A student lowers a dirt bin blindly through a hatch onto a robot's deck, and this part brings it to its place from up to 7.5 mm aside. Datum: centre of the deck's top, x forward. The bin stands on a skirt, 4.5 mm high inside, which spans x −57 to 14 and y ±71 with 8 mm corners. Its floor has conical pockets at x −22, y ±45, 18 mm wide at the mouth and 13 mm deep. A switch with ears 16 mm apart must sit at x −42, y −44, in a 23 × 8 mm deck opening, its ears' seat 4 mm below the deck top; its 10 × 6 mm body, plunger up, rises 6.5 mm above that seat. M3 bolts come up at x 4 and −30, y ±62, where their nuts can't be reached once the bin is in. The battery's foam pushes up with at most 16 N through a 57 × 69 mm opening centred at x −27.5, y 19.5. 100 a year.

Guiding comes first. Two cones, 17 mm at the foot and 2 mm at the tip, rise 13 mm above a flat plate. A tip that is 7.5 mm off still enters the 18 mm mouth of its pocket, and the bin slides toward its seat as it drops. The plate's edge then locates it, with 0.4 mm to the skirt all round. Above the first millimetre that edge tapers inward at 45° to lead the skirt on. When the skirt reaches the plate's top, 4 mm from home, the pocket is still 8 mm wide round the 2 mm tip, so the bin can be 3 mm off. The top edge therefore stands 3.4 mm inside the skirt, which passes it with 0.4 mm to spare; with a taper to only 2.1 mm, the skirt could land on the plate by 0.9 mm.

The plate is 4 mm thick, 0.5 mm less than the skirt's height, so the bin stands on the deck and not on the plate. It also closes the battery's opening and takes the foam's push.

Four hexagonal pockets, 5.8 mm across flats, hold the nuts from turning, and the bolts clamp the plate through the 1.2 mm left below them. Two bosses reach 4 mm down for the switch's screws.

Cones, pockets and bosses on both sides come out of sintered PA12 in one piece.

CAD program (FreeCAD, mm):

```python
"""Bin spacer. Guides the bin to its seat and locates it by its skirt, roofs the battery, and carries the bin switch and four nuts.."""

import math

import FreeCAD as App
import Part
from FreeCAD import Vector

SIDES = (1, -1)
NOZZLE_EAR = (4, 62)
BIN_X = (-59, 39)
BIN_Y = 73
BIN_R = 10
WALL = 2
BIN_FOOT = 16
BIN_SEAT_T = 4
GUIDE_AT, GUIDE_D, GUIDE_H, BIN_SWITCH_AT, BIN_SWITCH_H = (-22, 45), (17, 2), 13, (-42, -44), -4
SWITCH_PITCH = 16
TRAY_EARS = [(x, s * y) for x, y in ((-30, 62), (-141, 36)) for s in SIDES]


def both(*points):
    """The points of the left side, then their mirror images."""
    return [(x, s * y) for s in SIDES for x, y in points]


TRAPPED_NUTS, NUT_SEAT = both(NOZZLE_EAR) + TRAY_EARS[:2], 1.2


def rod(d, z0, z1, at):
    return [Part.makeCylinder(d / 2, z1 - z0, Vector(x, y, z0)) for x, y in at]


def hexagon(af, z0, z1, at):
    r = af / 2 / math.cos(math.pi / 6)
    points = [
        Vector(at[0] + r * math.cos(i * math.pi / 3), at[1] + r * math.sin(i * math.pi / 3), z0)
        for i in range(6)
    ]
    face = Part.Face(Part.makePolygon(points + points[:1]))
    return face.extrude(Vector(0, 0, z1 - z0))


def bin_plan(front, inset, height):
    length, width = front - BIN_X[0] - 2 * inset, 2 * (BIN_Y - inset)
    plate = Part.makeBox(length, width, height, Vector(BIN_X[0] + inset, inset - BIN_Y, 0))
    corners = [e for e in plate.Edges if e.BoundBox.ZLength > height / 2]
    return plate.makeFillet(BIN_R - inset, corners)


def guides(grow, bottom):
    """The two cones that lead the bin to its seat from 7.5 aside, grown all round."""
    (foot, tip), top = GUIDE_D, BIN_SEAT_T + GUIDE_H + grow
    return [
        Part.makeCone(foot / 2 + 1.2 * grow, tip / 2 + 0.6 * grow, top - bottom, Vector(x, y, bottom))
        for x, y in both(GUIDE_AT)
    ]


x, y = BIN_SWITCH_AT
screws = [(x + s * SWITCH_PITCH / 2, y) for s in SIDES]

p = bin_plan(BIN_FOOT, WALL + 0.4, BIN_SEAT_T)
rim = [e for e in p.Edges if e.CenterOfMass.z > BIN_SEAT_T - 0.01]
p = p.makeChamfer(BIN_SEAT_T - 1, rim)  # the cones still let the skirt be 3 mm off at the top
p = p.multiFuse(guides(0, BIN_SEAT_T)).removeSplitter()
p = p.cut([hexagon(5.8, NUT_SEAT, BIN_SEAT_T, nut) for nut in TRAPPED_NUTS])
p = p.cut(rod(3.4, 0, NUT_SEAT, TRAPPED_NUTS))
p = p.multiFuse(rod(5, BIN_SWITCH_H, 0, screws)).removeSplitter()
p = p.cut(rod(1.7, BIN_SWITCH_H, 2, screws))
p = p.cut(Part.makeBox(2 * 5.3, 2 * 3.3, BIN_SEAT_T, Vector(x - 5.3, y - 3.3, 0)))

result = p
Part.show(result)
```
